Job: drive a 12 mm class rod both ways in a 25.0 mm bore, at up to 500 mm/s and 15 bar proof. Zero is the piston's front face, forward being toward the rod.

A spacer bears on the front face within a diameter of 11.2, with a 19 mm magnet ring round it. The rod's 7.96 spigot passes through and ends at 16.0, where it is riveted over to hold 567 N. The joint is filled with sealant.

Fit two U-cup seals, 25 x 19 x 2.6, one for each direction, and a split guide ring 24.8 outside, 21.8 inside and 2.8 wide. With the piston home, its rear end rests on a buffer 14.2 across that gives by up to 0.5. A 4.2 mm air hole in the bore's wall then lies at 12.9 to 17.1. No seal may reach it, and air must get past to the rear face. We build 10,000 a year.

The seals are closed rings stretched into place, so the piston can be one piece: 6061-T6, turned, with grooves and bore cut in one chucking so that they run true.

It is 24.5 across, 0.25 clear of the bore all round, and the guide ring does the touching. Seal grooves are 3 wide and 19 at the floor, centred at 2.7 and 10.7, with the guide ring's groove at 6.7 between them. The webs between are 1.0 thick. Proof pressure puts 311 N on a seal, which shears a web at 311 / (π x 21.8 x 1.0) = 4.5 MPa.

The rear groove ends at 12.2, 0.7 ahead of the air hole and still clear with the buffer squeezed 0.5. The last 2.6 is turned down to 22 so that air passes to the rear face.

The bore is 8.0. A 60 degree countersink, 2 deep, takes the riveted end flush.

The part in FreeCAD (millimetres):

```python
"""Piston."""

import math
import FreeCAD as App
import Part
from FreeCAD import Vector

BORE = 25
LEAD_IN = 30  # slope of the lead-ins
MOUTH_CHAMFER = 0.4
SPIGOT_NOMINAL = 8
RIVET_DEPTH = 2  # the spigot's end is riveted into a 60 degree countersink
NOSE_D = 22
EDGE_BREAK = 0.3
PISTON_D, PISTON_L, PISTON_TAIL = BORE - 0.5, 16, 2.6  # the tail keeps the rear seal off the port, with the bumper squeezed
PISTON_GROOVE_W = 3
CUP_GROOVE_D = 19
CUP_AT = (2.7, 10.7)
WEAR_OD = BORE - 0.2
WEAR_WALL = 1.5
WEAR_AT = sum(CUP_AT) / 2
SLOPE = math.tan(math.radians(LEAD_IN))
RIVET_D = SPIGOT_NOMINAL + 2 * RIVET_DEPTH * SLOPE
WEAR_GROOVE_D = WEAR_OD - 2 * WEAR_WALL

r, bore, e = PISTON_D / 2, SPIGOT_NOMINAL / 2, EDGE_BREAK
skirt = PISTON_L - PISTON_TAIL
points = [(bore + MOUTH_CHAMFER, 0), (r - e, 0), (r, e), (r, skirt - e), (r - e, skirt), (NOSE_D / 2, skirt), (NOSE_D / 2, PISTON_L - e), (NOSE_D / 2 - e, PISTON_L),
          (RIVET_D / 2, PISTON_L), (bore, PISTON_L - RIVET_DEPTH), (bore, MOUTH_CHAMFER)]
profile = Part.Face(Part.makePolygon([Vector(x, 0, z) for x, z in points + points[:1]]))
piston = profile.revolve(Vector(0, 0, 0), Vector(0, 0, 1), 360)

for d, z in [(CUP_GROOVE_D, z) for z in CUP_AT] + [(WEAR_GROOVE_D, WEAR_AT)]:
    base = Vector(0, 0, z - PISTON_GROOVE_W / 2)
    groove = Part.makeCylinder(r + 1, PISTON_GROOVE_W, base).cut(Part.makeCylinder(d / 2, PISTON_GROOVE_W, base))
    piston = piston.cut(groove)

result = piston
Part.show(result)
```
